Players read the width of the launcher's sweep on this dial, and fitters use it to time the mechanism. It turns with a drum, and also keeps that drum from dropping through the case's roof.

Datum: the drum's axis and the roof's top. The drum's end stands 0.3 mm above the roof. It has a 4.15 mm hole 8 mm from the axis, at 180°. A 6 mm spindle passes through the middle. A washer 20 mm across presses on the dial with 126 N, its underside 5 mm above the roof.

The knob's pointer sits 13.5 mm from the axis. It stands at -90° for full sweep and at -270° for none. A timing line on the case starts 24 mm from the axis; the dial's own mark belongs at 0°. The case is 48 mm wide here, and greased. Volume: 3,000 a year.

The dial is a 46 mm disc, just inside the case's width and short of its timing line. It is moulded in ABS, so all marks come from the tool.

Within 25 mm diameter it is solid and 4.7 mm thick, because the washer clamps it there. The pressure is 126 / 282 mm² = 0.45 MPa, which ABS bears easily. Outside that, a ring-shaped recess leaves a 2 mm top and a 2 mm wide rim. The rim runs on the greased roof and carries the drum.

A 4 mm peg, 3 mm long, keys the dial to the drum in one position only. The 6.2 mm centre hole leaves the spindle free to turn.

Seven ticks stand 30° apart, from full sweep to none. They lie between 15 and 20 mm from the axis, just outside the pointer. The single timing mark at 0° runs nearly to the edge, where it meets the case's line. All marks are 1 mm wide and 0.4 mm deep.

The part in build123d (millimetres):

```python
"""Sweep dial. Turns with the drum and carries it; its rim runs on the case's roof in silicone PTFE grease. Heights count from the floor under the launcher: the roof's top lies at z = 886."""

import math
from build123d import *

DRAFT = 1.0
FINE_DRAFT = 0.6  # bores, bosses and ribs
SHAFT_D = 6
DIAL_PEG_R = 8
DIAL_D, DIAL_Z = 46, (886.3, 891)


def outline(corners, inset=0):
    """A face through corners (x, y) or (x, y, radius), drawn in by inset all round."""
    if sum(a[0] * b[1] - a[1] * b[0] for a, b in zip(corners, [*corners[1:], corners[0]])) < 0:
        corners = corners[::-1]
    points, bends, edges = [Vector(*c[:2]) for c in corners], [], []
    for k, corner in enumerate(corners):
        come, go = (points[k] - points[k - 1]).normalized(), (points[(k + 1) % len(points)] - points[k]).normalized()
        turn = math.atan2(come.cross(go).Z, come.dot(go))
        inward = Vector(-come.Y - go.Y, come.X + go.X).normalized()
        tip = points[k] + inward * (inset / math.cos(turn / 2))
        r = max(corner[2] - math.copysign(1, turn) * inset, 0) if len(corner) > 2 else 0
        leg = r * math.tan(abs(turn) / 2)
        bends.append((tip - come * leg, tip + inward * math.copysign(r / math.cos(turn / 2) - r, turn), tip + go * leg))
    for before, (start, middle, end) in zip([bends[-1], *bends], bends):
        if (start - before[2]).length > 1e-6:
            edges.append(Edge.make_line(before[2], start))
        if (end - start).length > 1e-6:
            edges.append(Edge.make_three_point_arc(start, middle, end))
    return Face(Wire(edges))


def oblong(x0, x1, y0, y1, r=0):
    return outline([(x0, y0, r), (x1, y0, r), (x1, y1, r), (x0, y1, r)])


def disc(d, at=(0, 0)):
    return Pos(*at) * Face(Wire.make_circle(d / 2))


def ray(r0, r1, width, degrees, at=(0, 0)):
    """A radial strip."""
    return Pos(*at) * Rot(0, 0, degrees) * oblong(r0, r1, -width / 2, width / 2)


def prism(sketch, z0, z1, draft=DRAFT, edge=0):
    """The sketch extruded from z0 to z1, narrowing by draft, its far edge rounded."""
    with BuildPart() as block:
        extrude(sketch, amount=abs(z1 - z0), dir=(0, 0, 1), taper=draft)
        if edge:
            fillet(block.faces().sort_by(Axis.Z)[-1].edges(), edge)
    return Pos(0, 0, z0) * (block.part if z1 > z0 else block.part.mirror(Plane.XY))


def pad(sketch, z0, z1, draft=DRAFT, edge=0):
    add(prism(sketch, z0, z1, draft, edge))


def pocket(sketch, z0, z1, draft=DRAFT, edge=0):
    add(prism(sketch, z0, z1, draft, edge), mode=Mode.SUBTRACT)


def cone(d, z0, z1, at=(0, 0), draft=FINE_DRAFT):
    """A round of diameter d at z0 that narrows by draft toward z1."""
    start = Plane((*at, z0), x_dir=(1, 0, 0), z_dir=(0, 0, z1 - z0))
    if not draft:
        return Solid.make_cylinder(d / 2, abs(z1 - z0), start)
    return Solid.make_cone(d / 2, d / 2 - abs(z1 - z0) * math.tan(math.radians(draft)), abs(z1 - z0), start)


def bosses(d, z0, z1, places=((0, 0),), draft=FINE_DRAFT):
    add([cone(d, z0, z1, at, draft) for at in places])


def holes(d, z0, z1, places=((0, 0),), draft=0):
    add([cone(d, z0, z1, at, draft) for at in places], mode=Mode.SUBTRACT)


def spun(profile, at=(0, 0)):
    """A profile of (r, z) or (r, z, corner radius), revolved about an upright axis."""
    with BuildPart() as ring:
        revolve(Plane.XZ * outline(profile), Axis.Z)
    return Pos(*at) * ring.part


def turned(profile, at=(0, 0), mode=Mode.ADD):
    add(spun(profile, at), mode=mode)


low, high = DIAL_Z
with BuildPart() as dial:
    pad(disc(DIAL_D), low, high, edge=1)
    turned([(12.5, low), (DIAL_D / 2 - 2, low), (DIAL_D / 2 - 2.1, high - 2), (12.6, high - 2)], mode=Mode.SUBTRACT)
    bosses(4, low, low - 3, [(-DIAL_PEG_R, 0)], 0)  # keys it to the drum
    holes(SHAFT_D + 0.2, low, high)
    for k in range(7):  # read at the knob's pointer: full sweep to none
        pocket(ray(15, 20, 1, -90 - 30 * k), high, high - 0.4, 0)
    pocket(ray(18, 21.5, 1, 0), high, high - 0.4, 0)  # timing mark

result = dial.part
```
